A fridge's glass door may carry no handle on its face, so the hand pulls it by its left edge. This part lines the opening there.

Datum: the door's front face and left edge.
- The edge is 32 mm wide. It has an upright slot of 120 x 20 mm with 3.5 mm corners, centred 14.5 mm behind the face, through 2.6 mm of steel and plastic.
- Behind the slot is a hollow reaching 28 mm in from the edge, free from 2.6 to 25 mm behind the face.
- The cabinet stands in a bay with 30 mm free beside the door, and fingers must get in there.
- Pull: up to 60 N, towards the front.
- The raw edges of the slot must be covered.
- Cold on one side, wet hands, detergent.
- 3,000 a year.

Fingers need a smooth, closed pocket, and a moulding gives pocket and rim in one shot. ABS stands detergent and glues to the steel edge.

The pocket is 116 x 16 mm inside at its mouth, enough for four fingertips side by side. It is 20 mm deep outside, which stays 8 mm short of the hollow's far wall. The outside is 0.3 mm smaller than the slot on every side, so it drops in without filing.

A rim 3 mm wide all round covers the cut edges and gives the glue its area. It stands only 1.5 mm off the door's edge, leaving the gap to the fingers.

Walls are 1.5 mm throughout. The sides have 0.6° of draft, and the corner round the pocket's floor is rounded, which makes it easier to wipe. The 60 N presses the pocket's front wall towards the slot's edge, so the door's frame takes the pull.

The model, in FreeCAD:

```python
"""Door grip. A finger pocket in the door's left edge

The origin is the slot's centre on that edge, 14.5 mm behind the door's front face; x runs along the slot, z into the door.
"""

import math

import FreeCAD as App
import Part
from FreeCAD import Vector

DRAFT = 0.6
GRIP_SLOT = (120, 20)
GRIP_DEPTH = 20
GRIP_WALL = 1.5
SLOT_R = 3.5

t, (length, width) = GRIP_WALL, (side - 0.6 for side in GRIP_SLOT)


def rounded_rect(length, width, radius, z):
    x, y = length / 2, width / 2
    cx, cy = x - radius, y - radius
    up = Vector(0, 0, 1)
    return Part.Wire([
        Part.makeLine(Vector(-cx, -y, z), Vector(cx, -y, z)),
        Part.makeCircle(radius, Vector(cx, -cy, z), up, 270, 360),
        Part.makeLine(Vector(x, -cy, z), Vector(x, cy, z)),
        Part.makeCircle(radius, Vector(cx, cy, z), up, 0, 90),
        Part.makeLine(Vector(cx, y, z), Vector(-cx, y, z)),
        Part.makeCircle(radius, Vector(-cx, cy, z), up, 90, 180),
        Part.makeLine(Vector(-x, cy, z), Vector(-x, -cy, z)),
        Part.makeCircle(radius, Vector(-cx, -cy, z), up, 180, 270),
    ])


def drafted_block(length, width, radius, z):
    inset = GRIP_DEPTH * math.tan(math.radians(DRAFT))
    bottom = rounded_rect(length, width, radius, z)
    top = rounded_rect(
        length - 2 * inset, width - 2 * inset, radius - inset, z + GRIP_DEPTH
    )
    return Part.makeLoft([bottom, top], True, True)


flange = Part.Face(rounded_rect(length + 6, width + 6, SLOT_R + 3, 0)).extrude(
    Vector(0, 0, -t)
)
body = drafted_block(length, width, SLOT_R, 0)
pocket = drafted_block(length - 2 * t, width - 2 * t, SLOT_R - t, -t)
grip = flange.fuse(body).cut(pocket).removeSplitter()

# The pocket's floor lies just below the top face
floor_z = GRIP_DEPTH - t
floor_edges = [
    edge
    for edge in grip.Edges
    if all(abs(vertex.Z - floor_z) < 1e-4 for vertex in edge.Vertexes)
]
grip = grip.makeFillet(t / 2, floor_edges)

result = grip
Part.show(result)
```
